An underwater vehicle's chassis is a row of upright frames. Four long members tie them together, and the hull's middle tube is pushed over these from the front. Datum: the member's front end.

- Frame centres at 30, 295, 795 and 1,060 mm, and an end ring at 1,209. Each is 12 mm thick with an M6 thread.
- Every frame has a notch 20.4 mm wide, its floor 154 mm from the hull's axis.
- The frames' rims are at 162.5 mm radius and must not touch the tube. The end ring's rim is at 164 mm, with a 2 mm chamfer on its front edge, and the tube slides over it last.
- The tube's bore is 330 mm, give or take 0.75. It arrives a little low or askew.
- The aft end must reach about 10 mm beyond the end ring's far face, at 1,215, into a notch in the tail.
- Sea water; 12 a year.

The tube has to land on these members and nothing else, so their height is set between two radii. A bar 10 mm thick on the 154 mm floor has its face at 164 mm, 1.5 mm proud of the frames. Its corners, at √(164² + 10²) = 164.3 mm, still clear the smallest bore by 0.3 mm.

The end ring misses this. Its rim is level with the bar's face, and only the corners stand 0.3 mm above it. A tube of the largest bore, resting on the upper two bars at 45° either side of the top, would sink 1.43 mm, and the ring leaves it 1.38 mm. So it can brush the ring's crown over the last 12 mm, where the ring's chamfer leads it on. The ring's rim must come down to 163.5 mm, which leaves the tube 1.88 mm; the bar stays as it is.

The bar is a standard flat, 20 × 10 mm, in 6061. It is sawn to 1,225 mm, drilled in a jig and anodised. The length takes its end 10 mm past the ring, into the tail's notch.

The front end is sawn to a 30° ramp, 17 mm long, so a tube that arrives low climbs on instead of butting. Five M6 holes match the frames and ring. They are countersunk, because the tube slides over the heads.

The model, in OpenSCAD:

```openscad
// Rail. The four stand proud of the frames: the middle shell rides up their noses and slides on them alone.

$fn = 96;

TAIL_START = 2240;
PLATE = 12;
FRAMES = [1055, 1320, 1820, 2085];
RAIL_X = 1025;
RAIL_END = 2250;
RAIL_W = 20;
RAIL_T = 10;
RAIL_RAMP = 30;
SCREW = 6;
CLEAR = 6.6;
eps = 0.5;

// A countersunk clearance hole, down from its mouth at the origin.
module clearance(m, d, depth) {
    r = d / 2;
    sink = 2.24 * m;
    rotate_extrude()
        polygon([
            [0, eps],
            [sink / 2 + eps, eps],
            [r, r - sink / 2],
            [r, -depth - eps],
            [0, -depth - eps]
        ]);
}

RAIL_HOLES = [for (x = concat(FRAMES, [TAIL_START - PLATE / 2])) x - RAIL_X];
RAIL_NOSE = RAIL_T / tan(RAIL_RAMP);

module rail() {
    difference() {
        rotate([90, 0, 0])
            linear_extrude(height = RAIL_W, center = true)
                polygon([
                    [0, 0],
                    [RAIL_END - RAIL_X, 0],
                    [RAIL_END - RAIL_X, RAIL_T],
                    [RAIL_NOSE, RAIL_T]
                ]);
        for (x = RAIL_HOLES)
            translate([x, 0, RAIL_T])
                clearance(SCREW, CLEAR, RAIL_T);
    }
}

rail();
```
